- A black line round the front of a robot's waist, between the white chest and belly shells. One per robot, 100 a year.
- Datum: floor, middle of the trunk; y forward.
- The seam's middle line, seen from the side, runs through (y, z) = (−20, 643), (60, 657), (116, 688) and (230, 770). The chest ends 3 mm above it and the belly 3 mm below.
- The outer face continues the trunk's skin, a rounded rectangle: 296 mm wide with y −146 to 158 at z = 650; 286 mm wide with y −145 to 152 at z = 740.
- At y = −15 it meets a rear band, with 0.25 mm left for each.
- The chest's wall is 3 mm and its lower edge is otherwise free. The belly comes off forward, alone.
- Hands will press on the edge.

The belly must come off while the chest stays, so the band belongs to the chest. It is bonded to the chest's lower edge with a 0.1 mm glue line, and it leaves 0.6 mm to the belly. That makes it 5.3 mm high.

Its depth is the real choice. A strip as thin as the shells would only be decoration. At 11 mm deep it works as a rib along the chest's free edge: for the same height, an 11 mm section resists being pressed inward (11/3)³ = 49 times as much as a 3 mm one.

The line climbs toward the front while the skin curves round, so no straight strip would fit without force. I print it to shape in tough resin and paint it black before bonding, which also keeps the colour edge sharp. The faces to be glued, on band and chest, are masked and stay bare: on paint, the joint would hold no better than the paint does.

CAD program (build123d, mm):

```python
"""Front waist band."""

import math
from functools import cache
from build123d import *

FAR = 700  # reach of cutting bodies
WALL = 3
SEAM, BOND = 0.25, 0.1  # half the gap between two shells; a bond line
TRIM = 6  # upright gap between two shells, in which a black seam strip lies
BAND_DEPTH = 11  # of the waist bands
TRUNK = ((470, -102, 102, -100, 104, 2.6), (520, -128, 128, -126, 138, 2.7), (580, -145, 145, -141, 156, 2.8),
         (650, -148, 148, -146, 158, 2.9), (740, -143, 143, -145, 152, 3.0), (830, -134, 134, -138, 134, 3.2),
         (900, -129, 129, -130, 108, 3.3), (950, -123, 123, -122, 84, 3.3), (1015, -108, 108, -108, 50, 3.2))
TRUNK_SPLIT_Y = -15
SHIN_SEAM = ((-220, 272), (-80, 263), (50, 254), (127, 230), (165, 211), (230, 170))
SHIN_CUSP = ((-10, 286), (14, 280), (38, 248), (66, 224), (96, 211), (130, 200))  # (x, z): the seam rises between the shins
WAIST_SEAM = ((-220, 643), (-120, 643), (-20, 643), (60, 657), (116, 688), (230, 770))


def polar(r, angle):
    return r * math.cos(math.radians(angle)), r * math.sin(math.radians(angle))


def along_x(face, x0, x1):
    return Solid.extrude(Plane.YZ.offset(x0) * face, (x1 - x0, 0, 0))


def along_y(face, y0, y1):
    return Solid.extrude(Plane.XZ.offset(-y0) * face, (0, y1 - y0, 0))


def block(x0=-FAR, x1=FAR, y0=-FAR, y1=FAR, z0=-FAR, z1=2 * FAR):
    return Solid.make_box(x1 - x0, y1 - y0, z1 - z0, Plane((x0, y0, z0)))


@cache
def skin(rows, inset=0, lean=0, closes=180):
    """A smooth body along z through superelliptic sections, set in by inset; its surface closes at that angle."""
    sections = []
    for k, row in enumerate(rows):
        before, after = rows[max(k - 1, 0)], rows[min(k + 1, len(rows) - 1)]
        x0, x1, y0, y1 = (row[i] - (-1) ** i * inset * math.hypot(1, (after[i] - before[i]) / (after[0] - before[0])) for i in (1, 2, 3, 4))
        z, fullness, points = row[0] + inset * ((k == 0) - (k == len(rows) - 1)), row[5], []
        for step in range(24):
            c, s = polar(1, closes + 15 * (step + 0.5))
            u, v = (w * (abs(c) ** fullness + abs(s) ** fullness) ** (-1 / fullness) for w in (c, s))
            points.append(Vector((x0 + x1 + u * (x1 - x0)) / 2 - lean * v * (0.7 - 0.3 * u), (y0 + y1 + v * (y1 - y0)) / 2, z))
        sections.append(Wire([Edge.make_spline(points, periodic=True, parameters=list(range(25)))]))
    return Solid.make_loft(sections)


def under(curve, lift=0):
    """The face below a seam line."""
    points = [Vector(u, v + lift) for u, v in curve]
    foot = Wire.make_polygon([points[-1], (points[-1].X, 0), (points[0].X, 0), points[0]], close=False)
    return Face(Wire([Edge.make_spline(points), *foot.edges()]))


@cache
def below(seam, lift):
    body = along_x(under(seam, lift), -FAR, FAR)
    return body + along_y(under(SHIN_CUSP, 1.3 * lift), 60, 220) if seam is SHIN_SEAM else body


FRONT = 1


def trunk_skin(end, inset=0):
    return skin(TRUNK, inset, closes=180 + 90 * end)


def trunk_half(end):
    return block(y0=TRUNK_SPLIT_Y + SEAM, z0=400) if end == FRONT else block(y1=TRUNK_SPLIT_Y - SEAM, z0=400)


def trunk_wall(end, region, body=trunk_skin, wall=WALL):
    return (body(end) & (region & trunk_half(end))) - body(end, wall)


def waist_strip():
    return below(WAIST_SEAM, TRIM / 2 - BOND) - below(WAIST_SEAM, 0.6 - TRIM / 2)


with BuildPart() as band:
    add(trunk_wall(FRONT, waist_strip(), wall=BAND_DEPTH))

result = band.part
```
